The gun on our leak test fixture has a long thin lance that would swing about while the operator loads it. Please design something to steady it close to the gun's nose.

The lance is 5.5 mm in diameter and plastic. Measured from a datum on the base plate under the lance, with x along it, its axis passes 40.4 mm up and falls 2.5° toward the free end. About 180 mm of lance sticks out beyond. It goes in and comes out from above, by hand.

The gun is located elsewhere, so the lance must not be forced sideways or lifted here. No test load arrives, only sway and the odd knock. The plate has M4 threads, 10.5 deep, at (±10.5,0). The room is dry, and 20 are needed a year.

Since the gun is held elsewhere, this part should catch the lance, not locate it. A U slot 6 mm wide leaves 0.25 mm each side. Its floor is 37 mm up and the lance's underside passes at about 37.6, so the lance normally floats and touches only when it sways.

The slot sits in a post 10 thick, 15 wide and 44 high. The short 10 mm length along the lance also lets the 2.5° slope pass without binding. A toe 10 mm high on each side, 32 mm overall, takes a screw. The heads sink 4.5 mm into the toes, below the surface, with 5.5 mm of metal under them, so a 12 mm M4 screw has 6.5 mm of thread in the plate.

There are no dowels, but the 4.5 mm screw holes let the rest shift 0.25 mm either way, which is the slot's whole side gap. So it is set at assembly: with the gun in place, centre the slot on the lance, tighten the screws with the short leg of a 3 mm hex key, which fits under the lance, and see that a gap is left on both sides. It is milled from 6061 with R2 at the post's root and a 1 mm chamfer on top, then tumbled and anodised to spare the plastic.

The part in CadQuery (millimetres):

```python
"""Lance rest."""

import cadquery as cq

CLEAR = {3: 3.4, 4: 4.5, 5: 5.5, 8: 9}
COUNTERBORE = {4: 8, 5: 9.5}
GUN_Z = 40
TOP_CHAMFER = 1
LANCE_REST_L = 32
LANCE_REST_W = 15
LANCE_REST_T = 10
LANCE_REST_H = 44
LANCE_TOE_H, LANCE_SLOT, LANCE_REST_BORE_DEEP, LANCE_ROOT_R = 10, 6, 4.5, 2
LANCE_REST_SCREWS = [(-10.5, 0), (10.5, 0)]
LOW = (True, True, False)


def u_slot(width, centre, top, x0, x1):
    """A slot along x, open upward, with a half-round floor about the height centre."""
    return (
        cq.Workplane("YZ", origin=(x0, 0, 0))
        .moveTo(-width / 2, top)
        .lineTo(-width / 2, centre)
        .threePointArc((0, centre - width / 2), (width / 2, centre))
        .lineTo(width / 2, top)
        .close()
        .extrude(x1 - x0)
    )


root_edges = cq.selectors.BoxSelector(
    (-LANCE_REST_T / 2 - 1, -1, LANCE_TOE_H - 1),
    (LANCE_REST_T / 2 + 1, 1, LANCE_TOE_H + 1),
)

rest = (
    cq.Workplane("XY")
    .box(LANCE_REST_L, LANCE_REST_W, LANCE_TOE_H, centered=LOW)
    .union(cq.Workplane("XY").box(LANCE_REST_T, LANCE_REST_W, LANCE_REST_H, centered=LOW))
    .edges("|Y")
    .edges(root_edges)
    .fillet(LANCE_ROOT_R)
    .faces(">Z")
    .edges()
    .chamfer(TOP_CHAMFER)
    .cut(u_slot(LANCE_SLOT, GUN_Z, LANCE_REST_H, -LANCE_REST_T, LANCE_REST_T))
    .copyWorkplane(cq.Workplane("XY", origin=(0, 0, LANCE_TOE_H + LANCE_ROOT_R)))
    .pushPoints(LANCE_REST_SCREWS)
    .cboreHole(CLEAR[4], COUNTERBORE[4], LANCE_REST_BORE_DEEP + LANCE_ROOT_R)
)

result = rest
```
